This lever turns a servo's rotation into the push and pull of two tie rods on a robot's front wheels. It lies on the flat top of a torque-limiting coupling of 36 mm diameter, which has four M3 threads, 7 mm deep, on a 22 mm circle, and a 13 mm hub standing up in the middle. Take the coupling's axis and top face as datum.

The ball joints sit 40 mm ahead of the axis and 12 mm to each side. Their balls are 16 mm wide, have a 6 mm bore, and touch the datum plane from below. The servo's case begins 13 mm above that plane. The crank swings 36 degrees each way, in road spray. The coupling gives way at 7 N m, which means 175 N in one rod straight ahead, and 380 N at full lock, where the outer wheel's rod passes only 18 mm from the axis. Annual need: 30.

The lever is flat and lightly loaded, so it is cut by laser from 6.35 mm 6061-T6 plate, then drilled and tapped. The outline is a band round three circles: 18 mm radius over the coupling and 7 mm round each ball joint.

Strength doesn't set the thickness. At the front coupling screws the plate is 36 mm wide, and straight ahead 175 N × 32 mm bends it edgewise with less than 5 MPa. At full lock 280 N of the 380 N pull along the lever, 11 mm below the plate's middle, and bend it flatwise with 16 MPa across the 30 mm that the screw holes leave. 6061-T6 yields at about 240 MPa. The threads set it: the ball joints' M6 screws come up from below and hold in the plate itself, with six turns of thread. Nuts would take up room under the servo.

The middle hole is 13.3 mm, so the hub centres the crank with 0.15 mm all round. Four 3.4 mm holes take the M3 screws. With their 3 mm heads the stack is 9.4 mm high, inside the 13 mm available.

CAD program (CadQuery, mm):

```python
"""Steering crank."""

import math
import cadquery as cq

CLEAR = {3: 3.4, 4: 4.5, 5: 5.5, 6: 6.6}  # ISO 273, medium
CRANK_L = 40
CRANK_X = 12
CRANK_T = 6.35
SAVER_D = 36
SAVER_HUB = 13
SAVER_PCD = 22


def polar(radius, degrees, centre=(0, 0)):
    return (
        centre[0] + radius * math.cos(math.radians(degrees)),
        centre[1] + radius * math.sin(math.radians(degrees)),
    )


def make_steering_crank():
    right, left = balls = [(CRANK_X, CRANK_L), (-CRANK_X, CRANK_L)]
    hub_r, ball_r = SAVER_D / 2, 7
    # direction from the centres to the tangent points of the right flank
    way = math.degrees(
        math.atan2(CRANK_L, CRANK_X) - math.acos((hub_r - ball_r) / math.hypot(CRANK_X, CRANK_L))
    )
    middle = (way + 90) / 2
    return (
        cq.Workplane("XY")
        .moveTo(*polar(hub_r, way))
        .lineTo(*polar(ball_r, way, right))
        .threePointArc(polar(ball_r, middle, right), (CRANK_X, CRANK_L + ball_r))
        .lineTo(-CRANK_X, CRANK_L + ball_r)
        .threePointArc(polar(ball_r, 180 - middle, left), polar(ball_r, 180 - way, left))
        .lineTo(*polar(hub_r, 180 - way))
        .threePointArc((0, -hub_r), polar(hub_r, way))
        .close()
        .extrude(CRANK_T)
        .faces(">Z")
        .workplane(origin=(0, 0, 0))
        .pushPoints([(0, 0)])
        .hole(SAVER_HUB + 0.3)
        .pushPoints(balls)
        .hole(6)
        .polarArray(SAVER_PCD / 2, 45, 360, 4)
        .hole(CLEAR[3])
    )


result = make_steering_crank()
```
